Eight thin struts form a ring that ties a drone's arms together. On each arm, a collar joins two of them; please design it.

The arm is a 50.8 mm aluminium tube with 2 mm walls, which must not be drilled here. During assembly the collar slides along it until the ring's pins go in freely, and then stays put.

On each side, a strut ends in a fork with a slot of 6.3 mm, a 6 mm vertical pin and a tip rounded to 12 mm about that pin. Behind the pin, the slot is 13 mm deep. The struts leave at 67.5° to the arm, toward the hub. For folding, one is unpinned and the other swings through 112°, until it lies outward along the tube; it is 22.2 mm thick. A leaning rotor pushes the arm sideways, which makes about 100 N at the collar. It lives outdoors. Yearly need: 400.

A collar that must slide, then hold without a hole in the tube, is a slit clamp. I mill it from 6061-T6, 36 mm long and 60 mm across, with a 51 mm bore.

The slit is 3.4 mm wide and runs down between ears that end 43 mm below the axis. Two M5 screws close it, each through a clearance hole in one ear and into a thread in the other. A notch between the screws splits the ears' lower part into two pairs.

The lugs are 6 mm thick, so they enter the forks with 0.3 mm of play, and their ends are rounded by 9 mm to clear the bottom of the slot. Their 6.1 mm holes stand 46 mm from the arm's axis. The fork's 12 mm tip then passes the collar's round body with 4 mm to spare and the edge of the lug's blend with 0.6 mm, and a strut laid along the arm stays clear of it too. Corners between lugs, ears and ring are blended by 4.2 mm for the cutter.

The part in CadQuery (millimetres):

```python
"""Strut collar."""

import cadquery as cq

CLEAR = {3: 3.4, 4: 4.5, 5: 5.5, 6: 6.6, 8: 8.5}
ARM_D = 50.8
COLLAR_W = 36
COLLAR_D = 60
COLLAR_EAR = 43
COLLAR_EAR_W = 20
COLLAR_SCREWS = [(-9, -36.5), (9, -36.5)]
COLLAR_NOTCH = (5, 12)  # across both ears, between the screws: width, depth
SLIT = 3.4
CLAMP_PLAY = 0.2
LUG_Y, LUG_R, LUG_THICK, PIN_HOLE = 46, 9, 6, 6.1
BLEND = 4.2  # inside corners of milled outlines

UP, DOWN = (True, True, False), (True, True, False)

ears = (
    cq.Workplane("XY", origin=(0, 0, -COLLAR_EAR))
    .box(COLLAR_W, COLLAR_EAR_W, COLLAR_EAR, centered=(True, True, False))
    .edges("|X and <Z")
    .fillet(2)
)
ring = (
    cq.Workplane("YZ", origin=(-COLLAR_W / 2, 0, 0))
    .circle(COLLAR_D / 2)
    .extrude(COLLAR_W)
    .union(ears)
    .edges("|X")
    .edges(cq.selectors.BoxSelector((-1, -COLLAR_EAR_W, -COLLAR_D / 2), (1, COLLAR_EAR_W, -COLLAR_D / 2 + 4)))
    .fillet(BLEND)
)

lugs = (
    cq.Workplane("YZ", origin=(-LUG_R, 0, 0))
    .circle(COLLAR_D / 2)
    .extrude(2 * LUG_R)
    .union(cq.Workplane("XY").box(2 * LUG_R, 2 * LUG_Y, LUG_THICK))
    .edges("|X")
    .edges(cq.selectors.BoxSelector((-1, -COLLAR_D / 2, -LUG_THICK), (1, COLLAR_D / 2, LUG_THICK)))
    .fillet(BLEND)
)
lug_ends = (
    cq.Workplane("XY", origin=(0, 0, -LUG_THICK / 2))
    .slot2D(2 * LUG_Y + 2 * LUG_R, 2 * LUG_R, 90)
    .extrude(LUG_THICK)
)

bore = (
    cq.Workplane("YZ", origin=(-COLLAR_W / 2, 0, 0))
    .circle((ARM_D + CLAMP_PLAY) / 2)
    .extrude(COLLAR_W)
)
pins = (
    cq.Workplane("XY", origin=(0, 0, -LUG_THICK))
    .pushPoints([(0, -LUG_Y), (0, LUG_Y)])
    .circle(PIN_HOLE / 2)
    .extrude(2 * LUG_THICK)
)
ear_bottom = cq.Workplane("XY", origin=(0, 0, -COLLAR_EAR))
slit = ear_bottom.box(COLLAR_W, SLIT, COLLAR_EAR, centered=(True, True, False))
notch = ear_bottom.box(COLLAR_NOTCH[0], COLLAR_EAR_W, COLLAR_NOTCH[1], centered=(True, True, False))
screws = cq.Workplane("XZ").pushPoints(COLLAR_SCREWS)
clearance = screws.circle(CLEAR[5] / 2).extrude(COLLAR_EAR_W / 2)
threads = screws.circle(5 / 2).extrude(-COLLAR_EAR_W / 2)

collar = (
    ring.union(lugs)
    .union(lug_ends)
    .cut(bore)
    .cut(pins)
    .cut(slit)
    .cut(notch)
    .cut(clearance)
    .cut(threads)
)

result = collar
```
